Four lifting points carry an empty rail cart of 2.45 t when a crane sets it on its track. Each point is an upright rib on the outside of a side web 437 mm high, under the deck plate, which overhangs the web by 60 mm. The rib also props that overhang and must stay within it. A shackle with a pin of up to 22 mm enters along the cart, and its sling leaves upward and outward past the deck's edge. With a stiff cart two diagonal points may take everything, 12 kN of weight each. To clear the deck's edge a shackle must lean about 45° outward, and then it pulls with 17 kN. Plan for 240 a year.

The rib has to bring 17 kN from a shackle into the web and deck. I cut it by laser from 10 mm S235, 437 mm high so that it is welded along the whole web.

It is 55 mm wide at the top, which props the deck to within 5 mm of its edge, and tapers to 38 mm at the foot, where there is no deck to carry.

The shackle hole is 26 mm, for easy entry of a 22 mm pin. Its centre lies 50 mm below the deck and 26.5 mm from the web. The rib is 53 mm wide there, so 13.5 mm of plate remains on each side. Two such ligaments have 270 mm². At 45° the shackle pulls with 12 kN upward and 12 kN outward, which give 44 MPa of tension and 44 MPa of shear. Together they count as 89 MPa, and S235 yields at 235 MPa. Above the hole, 37 mm of plate remains up to the deck weld.

The model, in OpenSCAD:

```openscad
// Lifting rib. X points outward from the web's face and Y up; the origin lies 155 below the rib's foot.

$fn = 96;

DECK_Z = 610;
MAT_T = 8;
DECK_T = 10;
UNDER = DECK_Z - MAT_T - DECK_T;  // underside of the deck plate
SILL = DECK_Z - 455;  // lower edge of the frame
RIB_T = 10;
RIB_TOP = 55;
RIB_FOOT = 38;
LIFT_D = 26;
LIFT_DROP = 50;
eps = 0.01;

module side_rib(bottom = SILL, width = RIB_FOOT) {
    linear_extrude(RIB_T)
        polygon([[0, bottom], [width, bottom], [RIB_TOP, UNDER], [0, UNDER]]);
}

difference() {
    side_rib();
    translate([RIB_TOP / 2 - 1, UNDER - LIFT_DROP, -eps])
        cylinder(d = LIFT_D, h = RIB_T + 2 * eps);
}
```
